- Last gear of a robot's wheel drive. It turns the wheel's axle.
- Yearly need: 120,000, two per robot.
- Datum: the axle's axis, at the plane where its hexagon begins.
- Axle: steel hexagon, 6.1 mm across flats, 4.8 mm long, then a collar of 8.4 mm. On the other side a bush faces the gear, 0.2 mm below the datum.
- Driving pinion: module 0.8, 13 teeth, 20 degrees, profile shift +0.35, 23.6 mm away. It covers heights 0 to 5.2 mm.
- Ratio at this stage: 3.54 to 1.
- Another gear turns 5.2 mm above the datum and overlaps this one.
- The case leaves a room 39.4 mm across. Its floor lies 0.2 mm below the datum, with a corner round of 0.8 mm.
- Torque on the axle: 0.10 N m running at 83 rpm, 0.74 N m when the wheel stalls.
- Greased and closed in.

The ratio asks for 46 teeth. The pinion's shift of +0.35 is answered with −0.35 here, which keeps the 23.6 mm distance. The tips then reach 37.8 mm across, 0.8 mm clear of the case's wall and 0.5 mm clear sideways of the round at its floor, 0.2 mm at the nearest point.

Moulded acetal runs well on a plastic pinion with a single greasing, and at 120,000 a year a mould beats cutting teeth.

The gear fills the hexagon's 4.8 mm, so the collar and the bush hold it endways. At stall the teeth carry 0.74 / 0.0184 = 40 N. With sharp root corners the tooth is 1.43 mm thick there and takes its load up to 1.67 mm higher, so the root sees 6 x 40 x 1.67 / (4.8 x 1.43²) = 41 MPa, and the notch adds to that. So a single round of 0.5 mm radius forms the bottom of each gap, from flank to flank. The pinion's tips stay 0.2 mm above its lowest point, and its teeth touch the flanks only above the round. The weakest section is 1.44 mm thick and 1.34 mm below the load, which makes 6 x 40 x 1.34 / (4.8 x 1.44²) = 32 MPa, for short moments only. The round's own notch effect of about 1.4 makes that 45 MPa at its surface, still below the 60 to 70 MPa at which acetal yields. Running stress is about 4 MPa before the notch effect.

A solid disc would shrink unevenly and spoil the teeth. I thin the web to 2.4 mm between a rim about 1.9 mm thick under the teeth and a hub of 11.5 mm. The hexagonal hole is 0.04 mm tight, so there is no rattle when the wheel reverses.

The model, in build123d:

```python
"""Wheel output gear. The axle's axis is z; the brief's datum lies at z = 2.4."""

import math
from collections import namedtuple
from build123d import *

DRAFT = 0.6  # deg, on ribs, bosses and hidden walls
Motor = namedtuple("Motor", "d length shaft shaft_l boss pitch screw")
WHEEL_MOTOR = Motor(24.4, 30.8, 2, 8, 6.4, 17, 3)  # size 370
Train = namedtuple("Train", "motor stages nose tail")  # stages: module, pinion's teeth, wheel's teeth; radii of the case
WHEEL_TRAIN = Train(WHEEL_MOTOR, ((0.5, 12, 48), (0.6, 13, 52), (0.8, 13, 46)), 14.5, 22)  # 56.6 to 1
PRESSURE_ANGLE, SHIFT, BACKLASH = 20, 0.35, 0.16  # shift on pinions under 17 teeth; backlash x module
CASE_RIM = 11.6
GEAR_LOW = 2.4
GEAR_MID = 7.2
GEAR_HEX = 6.1
HEX_TIGHT = 0.04


def sin(a):
    return math.sin(math.radians(a))


def cos(a):
    return math.cos(math.radians(a))


def tan(a):
    return math.tan(math.radians(a))


def polar(r, angle, about=(0, 0)):
    return (about[0] + r * cos(angle), about[1] + r * sin(angle))


def upward(face):
    return face if face.normal_at().Z > 0 else -face


def hexagon(across):
    with BuildSketch() as sketch:
        RegularPolygon(across / 2, 6, major_radius=False)
    return sketch.face()


def poly(*corners):
    """A polygon; a third number rounds that corner."""
    with BuildSketch() as sketch:
        Polygon(*[c[:2] for c in corners], align=None)
        for x, y, r in [c for c in corners if len(c) == 3]:
            fillet(sketch.vertices().sort_by_distance((x, y, 0))[0], r)
    return upward(sketch.face())


def prism(outline, z0, z1, draft=0, on=Plane.XY):
    """The outline, lying at z0, extruded to z1; with draft it narrows on the way."""
    with BuildPart() as body:
        extrude(outline, amount=abs(z1 - z0), taper=draft)
    solid = body.solid() if z1 > z0 else body.solid().mirror(Plane.XY)
    return on.offset(z0).location * solid


def pad(outlines, z0, z1, draft=DRAFT, on=Plane.XY, mode=Mode.ADD):
    add([prism(o, z0, z1, draft, on) for o in (outlines if isinstance(outlines, list) else [outlines])], mode=mode)


def pocket(outlines, z0, z1, draft=DRAFT, on=Plane.XY):
    pad(outlines, z0, z1, draft, on, Mode.SUBTRACT)


def revolved(*profile, at=(0, 0)):
    """A body of revolution about z from corners (r, z)."""
    with BuildPart() as body:
        revolve(Plane.XZ * poly(*profile), axis=Axis.Z)
    return Pos(*at) * body.solid()


def ring(d, bore, z0, z1, at=(0, 0)):
    return revolved((bore / 2, z0), (d / 2, z0), (d / 2, z1), (bore / 2, z1), at=at)


def teeth(train, stage, wheel):
    """Involute outline of a stage's pinion (a tooth toward +x) or wheel (a gap toward -x)."""
    module, pinion, count = train.stages[stage]
    shift = (SHIFT if pinion < 17 else 0) * (-1 if wheel else 1)
    count = count if wheel else pinion
    pitch = module * count / 2
    base, tip, root = pitch * cos(PRESSURE_ANGLE), pitch + module * (1 + shift), pitch - module * (1.25 - shift)

    def involute(r):
        a = math.acos(min(base / r, 1))
        return math.tan(a) - a

    def half(r):
        return math.degrees((math.pi / 2 + 2 * shift * tan(PRESSURE_ANGLE) - BACKLASH / 2) / count + involute(pitch) - involute(r))

    low = root + module / 2  # here the flank runs into the round at the gap's bottom
    flank = (low, (2 * low + tip) / 3, tip)
    step = 360 / count
    with BuildSketch() as sketch:
        corners = []
        for k in range(count):
            a = k * step + (180 + step / 2 if wheel else 0)
            rising, falling = [polar(r, a - half(r)) for r in flank], [polar(r, a + half(r)) for r in flank[::-1]]
            corners += [Edge.make_three_point_arc(*rising), Edge.make_line(rising[-1], falling[0]), Edge.make_three_point_arc(*falling)]
            bottom = [polar(r, b) for r, b in ((low, a + half(low)), (root, a + step / 2), (low, a + step - half(low)))]
            corners += [Edge.make_three_point_arc(*bottom)]  # one round from flank to flank, as sharp corners would notch the teeth
        make_face(corners)
    return upward(sketch.face())


def output_wheel(train, hub):
    """The last wheel of a train: rim, web and hub."""
    module, _, count = train.stages[2]
    pad(teeth(train, 2, True), GEAR_LOW, GEAR_MID, 0)
    rim = module * (count - 8)
    add([ring(rim, hub, GEAR_LOW, GEAR_LOW + 1.2), ring(rim, hub, GEAR_MID - 1.2, GEAR_MID)], mode=Mode.SUBTRACT)


with BuildPart() as part:
    output_wheel(WHEEL_TRAIN, GEAR_HEX + 5.4)
    pocket(hexagon(GEAR_HEX - HEX_TIGHT), 0, CASE_RIM, 0)

result = part.part
```
